- Carries the rotor of a magnetically levitated vacuum pump at 21,000 rpm; about 11 kg turn in all.
- Heights run down from the rotor's seat.
- Rotor: aluminium spigot 18.03 mm across and 8 mm long; six 9 mm holes on a 34 mm circle.
- Touchdown bearings: bore 50 mm at 15 to 31 mm, bore 25 mm at 205 to 229 mm. If levitation fails, the shaft drops into them at full speed, after 0.15 mm radially or 0.2 mm endwise. The upper one must lift off with the shaft in place.
- Seven rings, pushed on from below, fill 32 to 200 mm: three of bore 36.4 mm, a brittle motor magnet of 36.2 mm, three of 36.0 mm.
- Thrust disc: bore 21 mm, hub from 229.2 to 255.4 mm, held by an M20 × 1 nut.
- A probe at 268.9 mm reads the lower end from 0.5 mm.
- Purged vacuum; the rotor reaches 120 °C.
- 300 a year.

A drop at full speed decides the material. The upper land then meets its bearing at π × 0.0497 × 350 = 55 m/s, so the shaft is 42CrMo4, turned, surface-hardened to 55 HRC and ground.

The lands are 49.7 and 24.7 mm, which gives 0.15 mm a side. The head is no wider than the upper land, so that bearing lifts off over it.

Three ring seats step down: 36.45, 36.23 and 36.05 mm. Each ring passes freely over the seats below its own, then shrinks on with 0.05 mm of grip. The brittle magnet gets 0.03 mm.

The rotor's spigot enters an 18 mm socket, 9 mm deep. Aluminium inside steel tightens as it warms. Six M8 threads round the socket draw the rotor home.

A ground shoulder at 204.8 mm, 0.2 mm above the lower bearings, stops a fall. Another at 229.2 mm locates the thrust disc. The plain end face, at 268.4 mm, is the probe's target.

The model, in CadQuery:

```python
"""Shaft. The solid's z is 0 at the rotor's seat and points up, so the brief's heights are negative in it.
COLUMN_TOP, the names in _Z and the tops in SHAFT_STEPS count up from the floor the pump stands on, 338 mm below that seat."""

from math import dist
import cadquery as cq

# pitch, core, clear, head, key
METRIC = {3: (0.5, 2.5, 3.4, 5.5, 2.5), 4: (0.7, 3.3, 4.5, 7, 3), 5: (0.8, 4.2, 5.5, 8.5, 4),
          6: (1, 5, 6.6, 10, 5), 8: (1.25, 6.8, 9, 13, 6), 10: (1.5, 8.5, 11, 16, 8),
          12: (1.75, 10.2, 13, 18, 10)}
ROTOR_SCREWS = (8, 34, 6, 0, 15)  # m, circle, count, start, depth
EDGE = 0.5
SHAFT_GRIP = 0.05  # ISO 286 H6/r6: the rings go on at 150 C, with the shaft cooled in liquid nitrogen
MAGNET_GRIP = 0.03  # the brittle magnet takes a lighter shrink fit, held closer
ROTOR_Z = 338
SPIGOT_D = 18
SPIGOT_H = 8
COLUMN_TOP = 323
UPPER_BEARING = (50, 80, 16)
LOWER_BEARING = (25, 47, 12)
LIP_T = 3
TOUCH_GAP = 0.15
END_GAP = 0.2
MAGNET_GAP = 0.4
CORE_H = 25
SENSOR_H = 20
DISTANCE_H = 20
MOTOR_H = 40
SLEEVE_H = 19
COLLAR_D = 30
TAIL_D = 20
TAIL_L = 13
UPPER_SEAT, MAGNET_SEAT, LOWER_SEAT = 36.4, 36.2, 36  # each ring passes freely over the seats below its own
HOUSING_GAP = 1
POT_H = 18
DISC_T = 8
DISC_BORE = 21
UPPER_BEARING_Z = COLUMN_TOP - UPPER_BEARING[2]
UPPER_CORE_Z = UPPER_BEARING_Z - SENSOR_H - CORE_H
MOTOR_Z = UPPER_CORE_Z - DISTANCE_H - MOTOR_H
LOWER_CORE_Z = MOTOR_Z - DISTANCE_H - CORE_H
HOUSING_Z = LOWER_CORE_Z - SENSOR_H - HOUSING_GAP - LIP_T
POT_Z = HOUSING_Z - 2 * LOWER_BEARING[2]
DISC_Z = POT_Z - POT_H - MAGNET_GAP - DISC_T


def outline(*corners):
    """Half a turned section, from corners (r, z) or (r, z, chamfer)."""
    points = []
    for before, (r, z, *size), after in zip(corners[-1:] + corners, corners, corners[1:] + corners):
        shares = [(to, size[0] / dist(to[:2], (r, z))) for to in (before, after) if size]
        points += [(r + (to[0] - r) * s, z + (to[1] - z) * s) for to, s in shares] or [(r, z)]
    return points


def turned(points):
    return cq.Workplane("XZ").polyline(points).close().revolve(360, (0, 0, 0), (0, 1, 0))


def drilled(d, depth):
    """What a 118 degree drill takes away."""
    return turned([(0, 0), (0, -depth - 0.3 * d), (d / 2, -depth), (d / 2, 0)])


def tap_hole(m, depth):
    pitch, core = METRIC[m][:2]
    return drilled(core, depth + 3 * pitch).union(cq.Workplane("XY").circle(m / 2).extrude(-depth))


LAND_D, FOOT_D = UPPER_BEARING[0] - 2 * TOUCH_GAP, LOWER_BEARING[0] - 2 * TOUCH_GAP
MAGNET_Z, MAGNET_H = LOWER_CORE_Z + CORE_H + SLEEVE_H, MOTOR_H + 2 * (DISTANCE_H - SLEEVE_H)
# diameter, top
SHAFT_STEPS = [(LAND_D, ROTOR_Z), (UPPER_SEAT + SHAFT_GRIP, UPPER_CORE_Z + CORE_H + SLEEVE_H),
               (MAGNET_SEAT + MAGNET_GRIP, MAGNET_Z + MAGNET_H + 1), (LOWER_SEAT + SHAFT_GRIP, MAGNET_Z + 1),
               (COLLAR_D, LOWER_CORE_Z - SLEEVE_H), (FOOT_D, HOUSING_Z + END_GAP),
               (DISC_BORE - 0.02, POT_Z - END_GAP), (TAIL_D - 1.6, DISC_Z + 3),
               (TAIL_D, DISC_Z + 0.5), (0, DISC_Z - TAIL_L)]
SOCKET_DEPTH = SPIGOT_H + 1


def shaft_outline():
    """Its head is no wider than the upper touchdown land, so that bearing lifts off over it."""
    bore = SPIGOT_D / 2
    corners = [(0, -SOCKET_DEPTH), (bore, -SOCKET_DEPTH), (bore, 0, 1), (LAND_D / 2, 0, EDGE)]
    for (above, _), (below, top) in zip(SHAFT_STEPS, SHAFT_STEPS[1:]):
        for d, other in ((above, below), (below, above)):
            corners.append((d / 2, top - ROTOR_Z, *[0.3] * (d > other + 3)))
    return outline(*corners)


m, circle, count, start, depth = ROTOR_SCREWS
hole = tap_hole(m, depth).val()
holes = (
    cq.Workplane("XY")
    .polarArray(circle / 2, start, 360, count)
    .eachpoint(lambda place: hole.moved(place))
)
shaft = turned(shaft_outline()).cut(holes)

result = shaft
```
